Behind this cover, at the rear of a robot's base, sits the circuit board that reads the motors' angles. The cover closes a window 80 mm wide and 190 mm high and carries the board on its inner side. From the window's centre, the base has M5 threads at (±49, ±108) mm. A foam gasket of 110 × 230 mm lies between. The board measures 72 × 160 mm, with screw holes at (±31, ±66). It is held by four bought press-in stand-offs, 4.2 mm across and 10 mm long. A neighbouring plate begins 58 mm to one side of the centre. The outside meets oil mist, dust and knocks. The yearly number is 1,500.

One flat piece can both seal the window and hold the board, so no separate carrier is needed. It is laser cut from DC01 sheet, 3.04 mm thick, which also gives the stand-offs 3 mm of press length. They pass through the sheet and leave the board about 7 mm behind it. Their M3 threads run from end to end, so each opens to the oil mist outside, and the board's screws alone don't seal them. Once the board is on, the four outer ends must be filled with oil-resistant sealant.

The outline is 112 × 232 mm. It covers the gasket by 1 mm all round and stays 2 mm clear of the neighbouring plate. The corners have a radius of 4 mm. The four M5 holes are 5.5 mm, for easy fitting. The stand-off holes are reamed to 4.2 mm after cutting, because a press fit needs a truer hole than the laser leaves.

The part in FreeCAD (millimetres):

```python
"""Board cover."""

import FreeCAD as App
import Part
from FreeCAD import Vector

CLEAR = {3: 3.4, 4: 4.5, 5: 5.5, 6: 6.6, 8: 9, 10: 11, 20: 22}


def corners(x, y):
    return [(x, y), (-x, y), (-x, -y), (x, -y)]


PLATE_SIZE = (112, 232)
PLATE_THICK = 3.04
PLATE_SCREWS = corners(49, 108)
BOARD_SCREWS = corners(31, 66)


def plate(size, thick, radius):
    x, y = size
    box = Part.makeBox(x, y, thick, Vector(-x / 2, -y / 2, 0))
    upright = [e for e in box.Edges if abs(e.BoundBox.ZLength - thick) < 0.01]
    return box.makeFillet(radius, upright)


def through(thick, spots, d):
    return [Part.makeCylinder(d / 2, thick + 2, Vector(x, y, -1)) for x, y in spots]


def make_board_cover():
    holes = through(PLATE_THICK, PLATE_SCREWS, CLEAR[5]) + through(PLATE_THICK, BOARD_SCREWS, 4.2)
    return plate(PLATE_SIZE, PLATE_THICK, 4).cut(holes)


result = make_board_cover()
Part.show(result)
```
